This wheel is the slow side of a 4:1 belt stage that turns a robot's tool. The belt is 3GT, 9 mm wide, from a 16-tooth flanged pulley on the motor. 600 a year.

Take the belt's middle plane as z 0, on the shaft's axis. The shaft's upper bearing is deliberately in that plane, inside a fixed housing 36 mm in diameter that reaches up to z 7.5. The shaft is 12 mm up to z 8.5, then 10 mm up to z 24.5, with a 3 x 3 key from z 11 to 23 that stands 1.2 mm out of it. Other drives leave a diameter of 66 mm.

Peak torque is 2.7 N m in both directions, with frequent reversals. The wheel must run true, since any wobble shows at the tool. It is enclosed and dry, and has to come off upward with hand tools.

Four times 16 is 64 teeth, about 60 mm over the tips. The bearing housing fills the belt's plane, so the wheel becomes a bell: a 39 mm recess, 14 mm deep, goes over it with 1.5 mm of air round it and 1 mm above.

Sawing slices from toothed 6061 bar saves cutting teeth. Each is then turned and bored true to its teeth, to keep wobble out. The toothed face is 11 mm, 1 mm more than the belt on each side. The motor's pulley has the flanges, so this one needs none.

Above the recess a 4 mm web leads to a 22 mm hub, which gives 16 mm of bore on the 10 mm shaft end. At peak the key carries 2.7 / 0.005 = 540 N on about 11 mm², or 50 MPa, which 6061 stands. An M4 set screw over the key stops it from creeping and, once the belt is slack, is all that a fitter loosens.

The part in build123d (millimetres):

```python
"""Counter pulley. A bell over the upper bearing. Here z = 0 is its lower end, 5.5 below the belt's middle plane."""

import functools
import math
from collections import namedtuple
from build123d import *

LEAD_IN = 0.5
Belt = namedtuple("Belt", "small large teeth width z")
LIFT_BELT = Belt(32, 48, 80, 9, 49)
FIRST_BELT = Belt(16, 64, 84, 9, 49)
BELT_PITCH = 3
BELT_LAND = 0.38
BELT_GROOVE = [(0, 1.17), (0.61, 0.93), (0.8, 0.59), (0.9, 0.22), (0.99, 0.06), (1.16, 0)]  # 3GT: the root's, the flank's and the tip's arc
PULLEY_RIM = 1
WHEEL_RECESS, WHEEL_DEPTH, WHEEL_CUP, WHEEL_WEB, WHEEL_HUB, WHEEL_HUB_L = 39, 14, 46, 4, 22, 12
COUNTER_END = 10
COUNTER_KEY = 3
KEYWAY = 1.4
UP, DOWN = (Align.CENTER, Align.CENTER, Align.MIN), (Align.CENTER, Align.CENTER, Align.MAX)
FLIP = Rot(180, 0, 0)


def polar(r, degrees):
    return r * math.cos(math.radians(degrees)), r * math.sin(math.radians(degrees))


def pitch_r(teeth):
    return teeth * BELT_PITCH / (2 * math.pi)


UPPER_FACE = LIFT_BELT.width + 2 * PULLEY_RIM
UPPER_END = WHEEL_WEB + WHEEL_HUB_L
WHEEL_H = WHEEL_DEPTH + UPPER_END


def facing(point, angle):
    """A place on an upright face whose normal points at that angle."""
    return Pos(*point) * Rot(0, 0, angle) * Rot(0, 90, 0)


def drilled(d, depth):
    Cylinder(d / 2, depth, align=DOWN, mode=Mode.SUBTRACT)


def seat(d, depth):
    """A bore with its lead-in."""
    drilled(d, depth)
    Cone(d / 2, d / 2 + LEAD_IN, LEAD_IN, align=DOWN, mode=Mode.SUBTRACT)


def tip_r(teeth):
    return pitch_r(teeth) - BELT_LAND


def tooth_points(teeth, k):
    """Through the kth groove from +x, and on to the middle of the land behind it."""
    r, turn = tip_r(teeth), 360 * k / teeth
    groove = [(-w, depth) for w, depth in BELT_GROOVE[:0:-1]] + BELT_GROOVE
    return [polar(r - depth, turn + math.degrees(math.asin(w / (r - depth)))) for w, depth in groove] + [polar(r, turn + 180 / teeth)]


@functools.cache
def toothed(teeth):
    """The section of a 3GT pulley, and of the toothed bar that the large ones are cut from."""
    points = [point for k in range(teeth) for point in tooth_points(teeth, k)]
    with BuildSketch() as section:
        with BuildLine():
            for k in range(0, len(points), 2):
                ThreePointArc(points[k], points[k + 1], points[(k + 2) % len(points)])
        make_face()
    return section.sketch


def keyway(length):
    Box(COUNTER_END / 2 + KEYWAY, COUNTER_KEY, length, align=(Align.MIN, Align.CENTER, Align.MIN), mode=Mode.SUBTRACT)


with BuildPart() as pulley:
    extrude(toothed(FIRST_BELT.large), UPPER_FACE)
    Cylinder(WHEEL_CUP / 2, WHEEL_DEPTH + WHEEL_WEB, align=UP)
    Cylinder(WHEEL_HUB / 2, WHEEL_H, align=UP)
    with Locations(FLIP):
        drilled(WHEEL_RECESS, WHEEL_DEPTH)
    with Locations(Pos(0, 0, WHEEL_DEPTH) * FLIP):
        seat(COUNTER_END, UPPER_END)
    keyway(WHEEL_H)
    with Locations(facing((WHEEL_HUB / 2, 0, WHEEL_H - WHEEL_HUB_L / 2), 0)):
        drilled(4, WHEEL_HUB / 2)

result = pulley.part
```
